- Leads pesticide from a drone's tank through a strainer to two pumps, at 1 bar.
- Datum: where the strainer's axis (y, toward the tank) crosses the pumps' common axis (x); z is up.
- Tank spigot: 35.8 mm collar from y = 48 to 39, then a 33 mm nose to y = 32 carrying an O-ring of 2 mm cord. It has a 2.8 mm blind hole on each side at y = 43.5. The body must stay on it, and level.
- Strainer: 33 mm diameter, y = 32 to −32. Its plug is M36 × 2 with 10 mm of thread, seated at y = −42.
- Pumps: 35 mm impellers begin at x = ±38.5. Sealing cups, 39.8 mm, seat at x = ±58 with O-rings of 40 mm bore and 2 mm cord. Their housings, 57.6 mm outside with a 52 mm recess for the cup's rim, have 3.9 mm holes at z = ±33.
- Hose fittings: M10 × 1, 7 mm long, pointing up at x = ±43, seated at z = 37.
- 50,000 a year.

One moulding replaces a manifold with several joints. PP-GF30 withstands most pesticides and is stiff enough for the seals.

A 44 mm barrel runs between tank and plug, with a casing on each side joined by a 23 mm neck. At 1 bar the walls are hardly stressed; threads and seals set their size.

The strainer goes in from the plug's end and must pass y = 0, where the barrel's bore is narrowest. The bore is 33.4 mm there, 0.4 mm more than the 33 mm element; at 32.8 mm it would be 0.2 mm too tight. For draft it widens to 34 mm at the plug's end and at y = 36.

The barrel's socket is 36 mm wide and 12 mm deep. Round the 33 mm nose it leaves 1.5 mm for the 2 mm cord, a squeeze of 25 %. Two 3.9 mm cross holes take screws into the spigot, which hold the body on and level.

Each casing has a 40 mm chamber. A recess 1.5 mm deep at its mouth squeezes the cup's O-ring. Screw bosses stand above and below it.

Slides form the casings and spouts. The M36 and M10 threads are tapped afterwards. Outer corners between barrel and neck have 2 mm radii.

The part in build123d (millimetres):

```python
"""Pump body."""

from collections import defaultdict, namedtuple
from functools import cache
from math import copysign, radians, sin, tan
from build123d import *

CUT = Mode.SUBTRACT
BOTH = (1, -1)
DRAFT = 1
ROOT_R = 1.2
PITCH = {3: 0.5, 4: 0.7, 5: 0.8, 6: 1.0, 8: 1.25, 10: 1.0, 36: 2.0}  # ISO 261
PILOT = 2.8
PASSAGE = 3.9
HOSE_BORE = 6
STUD_D = 10
STUD_LONG = 7
STUD_BOSS = 14.4
BARREL_R = 22
STRAINER_END = 42
INLET_END = 48
PORT_D = 36
PORT_THREAD = 10
SOCKET_D = 36
SOCKET_DEEP = 12
NIPPLE_D = 33
NIPPLE_COLLAR = 9
KEY_Y, KEY_SEAT = INLET_END - NIPPLE_COLLAR / 2, BARREL_R - 0.2  # two cross screws hold it there and keep it level
VOLUTE_R, VOLUTE_Z, VOLUTE_END, CASING_D, SPOUT_X, SPOUT_H = 20, 37.5, 58, 52, 43, 37
Bore = namedtuple("Bore", "place d depth thread ream")  # it runs along -z of its place


def slope(degrees):
    return tan(radians(degrees))


def facing(point, way=(0, 0, 1)):
    """The place at a point whose z looks that way."""
    return Plane(point, z_dir=way).location


def plain(place, d, depth, ream=False):
    return Bore(place, d, depth, 0, ream)


def tapped(place, size, length):
    return Bore(place, size, length + 2 * PITCH[size], length, False)


def corner_arc(before, at, after, radius):
    """Start, middle and end of the arc that rounds a corner."""
    a, b = (before - at).normalized(), (after - at).normalized()
    half = radians(a.get_angle(b)) / 2
    return at + a * (radius / tan(half)), at + (a + b).normalized() * (radius / sin(half) - radius), at + b * (radius / tan(half))


def rounded_path(points, radii, close):
    """Straights through the points, with an arc at each that has a radius."""
    spots = [corner_arc(points[k - 1], p, points[(k + 1) % len(points)], r) if r else (p,) for k, (p, r) in enumerate(zip(points, radii))]
    edges = []
    for k, spot in enumerate(spots):
        if len(spot) == 3:
            edges.append(Edge.make_three_point_arc(*spot))
        if close or k + 1 < len(spots):
            edges.append(Edge.make_line(spot[-1], spots[(k + 1) % len(spots)][0]))
    return Wire(edges)


def outline(*corners):
    """A sketch from its corners: (x, y) or (x, y, radius)."""
    if sum(a[0] * b[1] - b[0] * a[1] for a, b in zip(corners, corners[1:] + corners[:1])) < 0:
        corners = corners[::-1]
    return Face(rounded_path([Vector(*c[:2]) for c in corners], [c[2] if len(c) > 2 else 0 for c in corners], True))


def oblong(w, h, r=0, at=(0, 0)):
    return outline(*[(at[0] + sx * w / 2, at[1] + sy * h / 2, r) for sx, sy in ((1, 1), (-1, 1), (-1, -1), (1, -1))])


def prism(sketch, z0, z1, draft=0, on=Plane.XY):
    """The sketch extruded from z0 to z1, narrowing by the draft."""
    solid = extrude(sketch, abs(z1 - z0), taper=draft, mode=Mode.PRIVATE).solid()
    return on * Pos(0, 0, z0) * (solid if z1 > z0 else solid.mirror(Plane.XY))


def pad(sketch, z0, z1, draft=0, on=Plane.XY, mode=Mode.ADD):
    add(prism(sketch, z0, z1, draft, on), mode=mode)


def inside_corners(part):
    """The sharp concave edges of a piece."""
    sides = defaultdict(list)
    for face in part.faces():
        for edge in face.edges():
            sides[edge].append(face.normal_at(edge @ 0.5))
    return ShapeList(edge for edge, normals in sides.items()
                     if normals[0].get_angle(normals[-1]) > 10 and part.is_inside(edge @ 0.5 + (normals[0] - normals[-1]).normalized() * 0.05))


def lathed(*profile, on=Plane.XY):
    """The profile (r, z) or (r, z, radius), revolved about z."""
    return on * Solid.revolve(Plane.XZ * outline(*profile), 360, Axis.Z)


def turned(*profile, on=Plane.XY, mode=Mode.ADD):
    add(lathed(*profile, on=on), mode=mode)


def post(d, z0, z1, at=(0, 0), draft=0, on=Plane.XY):
    """A round of d at z0 that narrows toward z1 by the draft, or widens if that is negative."""
    return lathed((0, z0), (d / 2, z0), (d / 2 - abs(z1 - z0) * slope(draft), z1), (0, z1), on=on * Pos(*at))


def peg(d, z0, z1, at=(0, 0), draft=0, on=Plane.XY, mode=Mode.ADD):
    add(post(d, z0, z1, at, draft, on), mode=mode)


def pilot(z0, z1, at, on=Plane.XY):
    """The cored hole for a thread-forming screw that enters at z0."""
    peg(PILOT, z0, z1, at, 0.6, on, CUT)


def drilled(bores):
    """Drilled holes with their points; threads are drawn at the major diameter."""
    tools = []
    for b in bores:
        r = (b.d - PITCH[b.d]) / 2 if b.thread else b.d / 2
        thread = [(b.d / 2, -b.thread), (r, -b.thread)] if b.thread else []
        tools.append(lathed((0, 1), (b.d / 2, 1), *thread, (r, -b.depth), (0, -b.depth - 0.6 * r), on=b.place))
    add(tools, mode=CUT)


ALONG_Y = Plane((0, 0, 0), x_dir=(-1, 0, 0), z_dir=(0, 1, 0))  # sketches in (-x, z)


def pump_axis(side):
    """In the pump body: z outward along a pump."""
    return Plane((0, 0, 0), (0, 0, 1), (side, 0, 0))


PUMP_SCREWS = [(s * 33, 0) for s in BOTH]
PUMP_PORTS = [Pos(0, INLET_END, 0) * ALONG_Y.location, facing((0, -STRAINER_END, 0), (0, -1, 0))]
SPOUTS = [Pos(s * SPOUT_X, 0, SPOUT_H) for s in BOTH]
KEY_SCREWS = [facing((s * KEY_SEAT, KEY_Y, 0), (s, 0, 0)) for s in BOTH]
PORT_HOLES = [tapped(PUMP_PORTS[1], PORT_D, PORT_THREAD + 3), *(tapped(p, STUD_D, STUD_LONG + 1.5) for p in SPOUTS),
              *(plain(p, PASSAGE, KEY_SEAT - SOCKET_D / 2 + 1) for p in KEY_SCREWS)]


@cache
def make_pump_body(cast=False):
    """Strainer barrel between two pump casings, plugged onto the tank's outlet."""
    r, bore, neck = CASING_D / 2, (PORT_D - PITCH[PORT_D]) / 2, 11.5
    with BuildPart() as body:
        turned((0, -STRAINER_END), *[(BARREL_R + 0.2 - abs(y) * slope(0.6), y) for y in (-STRAINER_END, 0, INLET_END)], (0, INLET_END), on=ALONG_Y * Rot(0, 0, 90))
        peg(2 * neck, -VOLUTE_Z, VOLUTE_Z, on=pump_axis(1) * Rot(0, 0, 90))
        fillet(inside_corners(body.part), 2)
        for s in BOTH:
            turned((0, VOLUTE_Z - 8), (neck, VOLUTE_Z - 8), (neck, VOLUTE_Z - 3.6, 2), (r - 2.5, VOLUTE_Z - 2.4, 2), (r - 2.5, VOLUTE_END - 4), (r, VOLUTE_END - 3.8), (r, VOLUTE_END), (0, VOLUTE_END),
                   on=pump_axis(s) * Rot(0, 0, 180))
            turned((0, 14), (STUD_BOSS / 2, 14), (STUD_BOSS / 2, SPOUT_H, 0.4), (0, SPOUT_H), on=Pos(s * SPOUT_X, 0, 0) * Rot(0, 0, 90 - 90 * s))
            for x, y in PUMP_SCREWS:
                peg(7, VOLUTE_END - 8, VOLUTE_END, (x, y), on=pump_axis(s))
                pad(oblong(10, 4, at=(x - copysign(6, x), y)), VOLUTE_END - 8, VOLUTE_END, on=pump_axis(s))
                pilot(VOLUTE_END, VOLUTE_END - 8, (x, y), pump_axis(s))
        turned((0, -STRAINER_END), (bore, -STRAINER_END), (bore - 0.3, 0), (NIPPLE_D / 2 + 0.5, INLET_END - SOCKET_DEEP), (SOCKET_D / 2, INLET_END - SOCKET_DEEP),  # the 33 mm strainer passes its waist
               (SOCKET_D / 2 + 0.1, INLET_END - 1), (SOCKET_D / 2 + 0.7, INLET_END), (0, INLET_END), on=ALONG_Y * Rot(0, 0, 90), mode=CUT)
        for s in BOTH:
            turned((0, 13), (8, 13), (8.4, VOLUTE_Z), (VOLUTE_R - 0.3, VOLUTE_Z, ROOT_R), (VOLUTE_R, VOLUTE_END - 1.5), (VOLUTE_R + 2.7, VOLUTE_END - 1.5), (VOLUTE_R + 2.7, VOLUTE_END), (0, VOLUTE_END),
                   on=pump_axis(s) * Rot(0, 0, 180), mode=CUT)
            for d, z in ((HOSE_BORE + 0.4, 15), (STUD_D - 1.6, SPOUT_H - 10)):
                peg(d, SPOUT_H, z, (s * SPOUT_X, 0), DRAFT / 2, mode=CUT)
        if not cast:
            drilled(PORT_HOLES)
    return body.part


result = make_pump_body()
```
